We need the bed on which the carriage of a portable flame cutter runs, 2,500 mm long, lying flat on a steel table; 300 a year. Measure from the middle of its width and up from the table. Two rails with feet 40 mm wide and 5 mm thick stand 24 mm up at ±112.5 mm, each with pairs of M5 screws, 30 mm apart, every 150 mm, the first and last 50 mm from the bed's ends. A row of gear racks sits 36 mm up with its back at −52 mm, and must be held by M5 screws anywhere along its length; the drive pushes it with 480 N along and 175 N towards its back. The drive's pinion reaches down to 35 mm above the table, and its teeth reach −34 mm. At worst one rail is pressed down with 860 N and the other pulled up with 480 N. The customer's M8 T-bolts hold the bed down at ±154 mm. A home flag, an M6 screw, stands at +43 mm, 2,230 mm from the near end. Thin covers close both ends against slag.

Every seat runs the full length, so I extrude the bed in 6063-T6 and machine only holes. It is 330 mm wide, which leaves material outside the T-bolts, and has 3.5 mm walls. Hollow boxes lie under the rails, and the middle is open below to save mass.

Pads 8 mm thick under the rail feet give an M5 × 12 screw 7 mm of thread. The left rail lies against a 3 mm shoulder; the right one has none and is aligned to it. The racks' shoulder stands 6 mm above their seat and takes the 175 N, so the screws don't set the line of the teeth. A slot 8.6 mm wide under that seat holds 8 mm square nuts from turning.

The T-slots are 14.5 mm wide with an 8.5 mm throat. A round port under each rail is tapped M5 at both ends for the covers. A rib thickens the top under the home flag.

The model, in CadQuery:

```python
"""Track bed. The origin lies at table height in the middle of its width and length, and the near end at -y.
TRACK_Y (the bed's middle) and HOME_FLAG_Y count from a point 580 mm from the near end."""

import cadquery as cq

CLEAR = {3: 3.4, 4: 4.5, 5: 5.5, 6: 6.6, 16: 16.5}
TRACK_L, TRACK_Y = 2500, 670
BED_W, BED_H, BED_WALL = 330, 24, 3.5
BED_BOX_X, BED_PAD, RAIL_SHOULDER, RACK_SHOULDER = 86, 8, 3, 6  # hollow side boxes; the left rail and the racks lie against shoulders
BED_SLOT_X, SLOT_THROAT, SLOT_W, SLOT_H = 154, 8.5, 14.5, 7  # ISO 299 size 8, in which the head of an M8 T-bolt can't turn
RAIL_X, RAIL_PITCH, RAIL_HOLES = 112.5, 150, 17
RAIL_BASE = 40
RAIL_SPAN = 30
RACK_X, RACK_SEAT = -43, 36
RACK_BACK = 9
HOME_X, HOME_FLAG_Y = 43, 1650  # the carriage finds home at the far end of its travel
RAIL_YS = [RAIL_PITCH * (k - RAIL_HOLES // 2) for k in range(RAIL_HOLES)]
RAIL_POINTS = [(i * RAIL_X + j * RAIL_SPAN / 2, y) for i in (-1, 1) for j in (-1, 1) for y in RAIL_YS]
BED_PORTS = [(-RAIL_X, 7), (RAIL_X, 7)]


def bars(points, width, height, radius=0):
    """Bars as long as the bed, centred on points (x, z) of its profile."""
    body = (
        cq.Workplane("XZ", origin=(0, TRACK_L / 2, 0))
        .pushPoints(points)
        .rect(width, height)
        .extrude(TRACK_L)
    )
    return body.edges("|Y").fillet(radius) if radius else body


def both_sides(x, z):
    return [(-x, z), (x, z)]


under, box_in, box_out = BED_H - BED_WALL, BED_BOX_X + BED_WALL, BED_SLOT_X - SLOT_W / 2 - BED_WALL
pads = [(i * RAIL_X + j * (RAIL_SPAN / 2 + 2), BED_H - BED_PAD / 2) for i in (-1, 1) for j in (-1, 1)]
seat_h = RACK_SEAT - BED_H
seat_z = (BED_H + RACK_SEAT) / 2

bed = (
    bars([(0, BED_H / 2)], BED_W, BED_H, 1.5)
    .cut(bars([(0, 0)], 2 * BED_BOX_X, 2 * under, 3))
    .cut(bars(both_sides((box_in + box_out) / 2, BED_H / 2), box_out - box_in, BED_H - 2 * BED_WALL))
    .union(bars(pads, 14, BED_PAD))  # pads for the rail screws
    .cut(bars(both_sides(BED_SLOT_X, 0), SLOT_THROAT, 2 * BED_WALL + 1))
    .cut(bars(both_sides(BED_SLOT_X, BED_WALL + SLOT_H / 2), SLOT_W, SLOT_H, 0.5))
    .cut(bars(both_sides(BED_SLOT_X, under - 3.25), SLOT_W, 6.5, 1))
    .union(bars(both_sides(RAIL_X, 6), 11, 12, 1))  # screw ports
    .cut(bars(both_sides(RAIL_X, 10), 2.5, 6))
    .cut(cq.Workplane("XZ", origin=(0, TRACK_L / 2, 0)).pushPoints(BED_PORTS).circle(2.1).extrude(TRACK_L))
    .union(bars([(HOME_X, under)], 10, 6, 1))  # rib for the home flag
    .union(bars([(RAIL_BASE / 2 - RAIL_X + BED_WALL / 2, BED_H + RAIL_SHOULDER / 2)], BED_WALL, RAIL_SHOULDER))
    .union(
        bars(
            [(RACK_X - RACK_BACK - BED_WALL / 2, BED_H + (seat_h + RACK_SHOULDER) / 2)],
            BED_WALL,
            seat_h + RACK_SHOULDER,
        )
    )
    .union(bars([(RACK_X, seat_z)], 2 * RACK_BACK, seat_h))  # rack seat, slotted for DIN 557 M5 nuts
    .cut(bars([(RACK_X + RACK_BACK, seat_z)], 2, seat_h))  # room under the teeth
    .cut(bars([(RACK_X, seat_z)], CLEAR[5], seat_h))
    .cut(bars([(RACK_X, seat_z - BED_WALL / 2)], 8.6, seat_h - BED_WALL))
)

top = cq.Workplane("XY", origin=(0, 0, BED_H))
bed = bed.cut(top.pushPoints(RAIL_POINTS).circle(5 / 2).extrude(-BED_PAD))
bed = bed.cut(
    cq.Workplane("XY", origin=(0, 0, BED_H))
    .pushPoints([(HOME_X, HOME_FLAG_Y - TRACK_Y)])
    .circle(6 / 2)
    .extrude(-BED_H)
)
for end in (-1, 1):
    bed = bed.cut(
        cq.Workplane("XZ", origin=(0, end * TRACK_L / 2, 0))
        .pushPoints(BED_PORTS)
        .circle(5 / 2)
        .extrude(end * 12)
    )

result = bed
```
